Between the floor of a 35 mm bore and the end plate of an air motor there is a gap of 1.6 mm. Your part fills it. It has two jobs: to seal the air feed where it crosses the gap, and to push the motor firmly against its far stop, with several hundred newtons, whatever the tolerances.

Positions are from the bore's axis. The feed is at radius 13 mm, 180 degrees: 6 mm in the floor, 4 mm in the plate, at 6.2 bar and up to 8. A 2 mm vent in the plate at radius 13 mm, 45 degrees must stay open. A 2.5 mm locating pin crosses at radius 14.7 mm, 150 degrees. A 17 mm bearing sits in the plate's centre and must not be touched. The floor supports you on a rim 2 mm wide and on a land round feed and pin.

The air is oily. 20,000 a year.

A part that both seals and pushes should be a spring in itself, so I use nitrile sheet, which stands the oil. At 2 mm thick it is squeezed by 0.4 mm, a fifth of its thickness. I estimate about 600 N from that, to be tested. A hard gasket would seal but could not follow the tolerances of the motor's length.

It is stamped flat in one stroke. The outside is 34.8 mm, to drop into the bore without buckling, and the centre hole is 17.4 mm, clear of the bearing.

Feed and vent both get 4.5 mm holes. That clears the plate's 4 mm feed by 0.25 mm all round, and leaves webs of 2 mm or more to the inner and outer edges, enough to stamp cleanly. For the pin I cut a 3 mm notch open to the rim, because a closed hole so near the edge would leave a strip that tears.

CAD program (CadQuery, mm):

```python
"""Motor gasket."""

from math import cos, radians, sin
import cadquery as cq

B606 = (6, 17, 6)
SMALL_SEAT = B606[1]
MOTOR_D = 35
MOTOR_GASKET_T = 2
FEED_R = 13
METERING_D = 4
FEED_ANGLE = 180
VENT_ANGLE = 45
DOWEL_R = 14.7
DOWEL_ANGLE = 150


def polar(r, angle):
    return r * cos(radians(angle)), r * sin(radians(angle))


FEED_AT, VENT_AT = polar(FEED_R, FEED_ANGLE), polar(FEED_R, VENT_ANGLE)
MOTOR_GASKET_D, MOTOR_GASKET_BORE, MOTOR_GASKET_HOLE = MOTOR_D - 0.2, SMALL_SEAT + 0.4, METERING_D + 0.5

gasket = (
    cq.Workplane("XY")
    .circle(MOTOR_GASKET_D / 2)
    .circle(MOTOR_GASKET_BORE / 2)
    .pushPoints([FEED_AT, VENT_AT])
    .circle(MOTOR_GASKET_HOLE / 2)
    .extrude(MOTOR_GASKET_T)
)

# notch for the locating pin
notch = (
    cq.Workplane("XY")
    .pushPoints([polar(MOTOR_D / 2, DOWEL_ANGLE)])
    .slot2D(2 * (MOTOR_D / 2 - DOWEL_R) + 3, 3, DOWEL_ANGLE)
    .extrude(MOTOR_GASKET_T)
)

result = gasket.cut(notch)
```
